Please design the housing that carries a servo motor beside an electric cylinder and encloses their toothed belt. The datum is its top face, on the screw's axis.

The bearing block sits on top. It has a spigot 39.8 mm across and 5 long, and M5 threads at x ±14, y ±22 for M5 x 16 screws from below. The motor stands 67.5 mm to the front: pilot 50 x 3, four M5 on a 70 circle. It must shift 2 mm inward and at least 3 outward. Its screws enter a loose nut plate, 58 square and 6 thick, directly under the motor deck. The plate has 4.5 mm corners and, in the middle of its front edge, a notch 24 wide and 5.5 deep that leaves room for a cover screw. Two M3 x 12 screws from the front, at x ±19.5 and 6.5 below the datum, draw that plate.

The pulleys lie 12 to 32 mm below the datum; the largest is 36 across. Belt pull peaks at 240 N. A 3 mm cover closes the underside against dust and oil mist. There is 70 mm free below and 120 to the front. We need 600 a year.

The box needs accurate seats and one deep pocket. At 600 a year I mill it from 6061-T6 bar and anodise it, which needs no casting die. It measures 65 x 138.5 x 36 mm.

The pocket opens downward, with 4.5 mm corners for the cutter. Under the bearing block the deck is 7 mm, which leaves 9 mm of each M5 x 16 in the block. Under the motor it is 3.5 mm, so the 3 mm pilot stops 0.5 short of the nut plate.

The motor bay is 59 wide, so the 58 mm plate slides straight and cannot turn. It leaves the plate 4.5 mm of outward travel, but the slots allow the motor only 2 inward and 3 outward, which is all it needs. With a reach of 7.5 mm outward, the two front screw slots would run 5 mm past the motor's 60 mm square flange and let dust and oil mist in to the belt. A bead of sealant along the flange's edge, laid once the belt is tensioned, closes the gaps that remain, 2.5 mm at most. The 5 mm end wall is counterbored 3 deep, which sinks the M3 heads flush.

A rebate 3 mm deep takes the cover, held by five M3 screws. The front one has its own 12 mm boss, because the end wall is too thin for it.

The model, in CadQuery:

```python
"""Belt box. z = 0 is its underside; the datum, its top face, is at z = 36. The front is toward -y."""

import math
import cadquery as cq

SLIP = 0.03  # play of spigots and close seats
CLEAR = {3: 3.4, 4: 4.5, 5: 5.5, 8: 9, 16: 17}  # clearance holes
PITCH = {3: 0.5, 4: 0.7, 5: 0.8, 6: 1, 8: 1.25}  # coarse threads
CORE = {3: 2.5, 4: 3.3, 5: 4.2, 6: 5, 8: 6.8}  # tap drills
MOTOR_Y = -67.5
MOTOR_PCD = 70
PILOT_D = 50
BOX_W, BOX_H, BOX_BACK, BOX_FRONT, BOX_R, BOX_CHAMFER = 65, 36, 32.5, -106, 2, 1
SLOT_IN, SLOT_OUT = 2, 3  # reach of the motor slots toward and away from the barrel; more would open the box further past the motor's flange
SLOT_Y = MOTOR_Y + (SLOT_IN - SLOT_OUT) / 2
TENSION_X = 19.5
TENSION_Z, TENSION_BORE, TENSION_SINK = 29.5, 6, 3  # level with the tension plate, and opened out for the screws' heads
MOTOR_DECK, SLOT_DEEP, BLOCK_DECK, END_WALL, RIM = 3.5, 4, 7, 5, 1.5  # walls
BAY_W, BAY_END, WELL_W, WELL_END, POCKET_R = 59, -35, 44, 28, 4.5  # motor bay and pulley well
BOSS_D, BOSS_Y = 12, -102  # boss for the front cover screw
BOX_SCREWS = [(x, y) for x in (-14, 14) for y in (-22, 22)]
COVER_T = 3
COVER_R = 4.5
COVER_SCREWS = [(x, y) for x in (-26, 26) for y in (-24, 24)] + [(0, -100)]
BLOCK_FOOT_D = 40
BLIND = {"cover": 9, "tension": 11, "box": 10.5, "retainer": 12, "nut": 12}  # depths of blind threads


def drilled_depth(d, thread):
    """A blind hole is drilled three pitches deeper than its thread."""
    return thread + 3 * PITCH[d]


def tapped_hole(d, thread):
    """The metal that a blind thread takes away, from z = 0 upward."""
    core, depth = CORE[d] / 2, drilled_depth(d, thread)
    tip = depth + core * math.tan(math.radians(20))
    return (
        cq.Workplane("XZ")
        .polyline([(0, 0), (d / 2, 0), (d / 2, thread), (core, thread), (core, depth), (0, tip)])
        .close()
        .revolve(360, (0, 0, 0), (0, 1, 0))
    )


def box_block(height, inset=0, radius=BOX_R):
    return (
        cq.Workplane("XY")
        .center(0, (BOX_BACK + BOX_FRONT) / 2)
        .rect(BOX_W - 2 * inset, BOX_BACK - BOX_FRONT - 2 * inset)
        .extrude(height)
        .edges("|Z")
        .fillet(radius)
    )


def motor_bay():
    """The motor bay, with the boss left standing at its front wall."""
    front, height = BOX_FRONT + END_WALL, BOX_H - MOTOR_DECK
    boss = cq.Workplane("XY", origin=(0, BOSS_Y, 0)).circle(BOSS_D / 2).extrude(height)
    return (
        cq.Workplane("XY", origin=(0, front, 0))
        .box(BAY_W, BAY_END - front, height, centered=(True, False, False))
        .cut(boss)
        .edges("|Z")
        .fillet(POCKET_R)
    )


def pulley_well():
    """The well for the screw's pulley, open to the motor bay."""
    start = BAY_END - POCKET_R
    return (
        cq.Workplane("XY", origin=(0, start, 0))
        .box(WELL_W, WELL_END - start, BOX_H - BLOCK_DECK, centered=(True, False, False))
        .edges("|Z and >Y")
        .fillet(POCKET_R)
    )


box = (
    box_block(BOX_H)
    .faces(">Z")
    .edges()
    .chamfer(BOX_CHAMFER)
    .cut(box_block(COVER_T, RIM, COVER_R))
    .cut(motor_bay())
    .cut(pulley_well())
)

# Slots for the motor's pilot and screws, along which the belt is tensioned
box = (
    box.copyWorkplane(cq.Workplane("XY", origin=(0, SLOT_Y, BOX_H)))
    .slot2D(SLOT_IN + SLOT_OUT + PILOT_D + SLIP, PILOT_D + SLIP, 90)
    .polarArray(MOTOR_PCD / 2, 45, 360, 4, rotate=False)
    .slot2D(SLOT_IN + SLOT_OUT + CLEAR[5], CLEAR[5], 90)
    .cutBlind(-SLOT_DEEP)
)

box = (
    box.copyWorkplane(cq.Workplane("XY", origin=(0, 0, BOX_H)))
    .hole(BLOCK_FOOT_D)
    .pushPoints(BOX_SCREWS)
    .hole(CLEAR[5])
)

for x, y in COVER_SCREWS:
    box = box.cut(tapped_hole(3, BLIND["cover"]).translate((x, y, COVER_T)))

box = (
    box.copyWorkplane(cq.Workplane("XZ", origin=(0, BOX_FRONT, TENSION_Z)))
    .pushPoints([(-TENSION_X, 0), (TENSION_X, 0)])
    .cboreHole(CLEAR[3], TENSION_BORE, TENSION_SINK, END_WALL + 1)
)

result = box
```
